Under each side rail of a delivery cart a fork carries a rocking wheel frame, and this is the fork's outboard side. Measured from the pivot axis, its top edge lies 28.8 mm up, level with the top of a 4.76 mm thick spacer plate, 50 mm long and centred on the pivot, to which it is joined. The pivot screw has an 8 mm shoulder (7.97 mm actual) that passes through the part to a 13 mm head outside. A second, equal screw carries a stop roller 34.2 mm below the pivot and 1.5 mm behind it. Both must line up with the fork's other side, 22.4 mm away. With the loaded cart about to tip, this side takes up to 250 N at the pivot and 110 N at the stop. Yearly need: 20, for indoor use with daily wiping.

The main forces lie in the part's own plane, so a flat plate is enough. In 2.28 mm 5052 sheet the pivot bears 250 / (8 x 2.28) = 14 MPa, far below yield. The alloy welds readily to the spacer.

The top is 50 mm wide to use the spacer's full length for weld. From 12 mm below the top edge the sides taper to 20 mm at the tip, where only the stop's load remains. The tip ends 10 mm below the stop's axis, which leaves about 6 mm of metal under the hole. The corners below the weld are rounded to 8 and 10 mm.

Both holes are 8.1 mm, so the shoulders slide through with 0.13 mm to spare. The outline is laser-cut, but the holes are drilled after welding, in line with those in the fork's other side. Holes cut beforehand would be pulled out of line by the heat.

The model, in build123d:

```python
"""Outer cheek. The pins' shoulders pass through it."""

import math
from build123d import *

body_z = 224
floor_lift = 5  # the underside of the cart body's floor lies this far above the body's lower edge
floor_z = body_z + floor_lift
wheel_d = 125
shaft_offset = 5.5
tube = 20
leg_angle = 45
leg_reach = 161
bogie_nod, bogie_rise = 2.5, 7.5
lean = math.sin(math.radians(leg_angle))
axle_z = wheel_d / 2
pivot_z = axle_z + (leg_reach + shaft_offset) * lean
pin_d = 8
pin_hole = pin_d + 0.1
cheek_t = 2.28
cheek_w = 50
cheek_tip_r = 10
limit_d = 24
limit_reach = (tube + limit_d) / 2 / math.sin(math.radians(leg_angle - (bogie_rise + bogie_nod) / 2))
limit_y, limit_drop = (limit_reach * f(math.radians((bogie_rise - bogie_nod) / 2)) for f in (math.sin, math.cos))
rail_z = floor_z - tube / 2
low = (Align.CENTER, Align.CENTER, Align.MIN)


def outline(points):
    """A sketch through corners (x, y, radius)."""
    with BuildSketch() as plan:
        Polygon(*[p[:2] for p in points], align=None)
        for x, y, r in points:
            if r:
                fillet(plan.vertices().sort_by_distance((x, y, 0))[0], r)
    return plan.sketch


def drill(at, along, d, deep):
    """Takes a hole out of the part being built."""
    with Locations(Plane(at, z_dir=along)):
        Cylinder(d / 2, deep, align=low, mode=Mode.SUBTRACT)


def flat_piece(points, t, holes=()):
    """A plate through corners (x, y, radius), with holes (x, y, d)."""
    with BuildPart() as part:
        extrude(outline(points), amount=t)
        for x, y, d in holes:
            drill((x, y, 0), (0, 0, 1), d, t)
    return part.part


cheek_top = rail_z - tube / 2 - pivot_z
cheek_half = [(cheek_tip_r, -limit_drop - cheek_tip_r, 8), (cheek_w / 2, cheek_top - 12, 10), (cheek_w / 2, cheek_top, 0)]
cheek_outline = [*cheek_half, *((-u, v, r) for u, v, r in reversed(cheek_half))]
pin_holes = [(0, 0), (limit_y, -limit_drop)]  # behind and below the pivot
d = pin_hole

result = flat_piece(cheek_outline, cheek_t, [(x, y, d) for x, y in pin_holes])
```
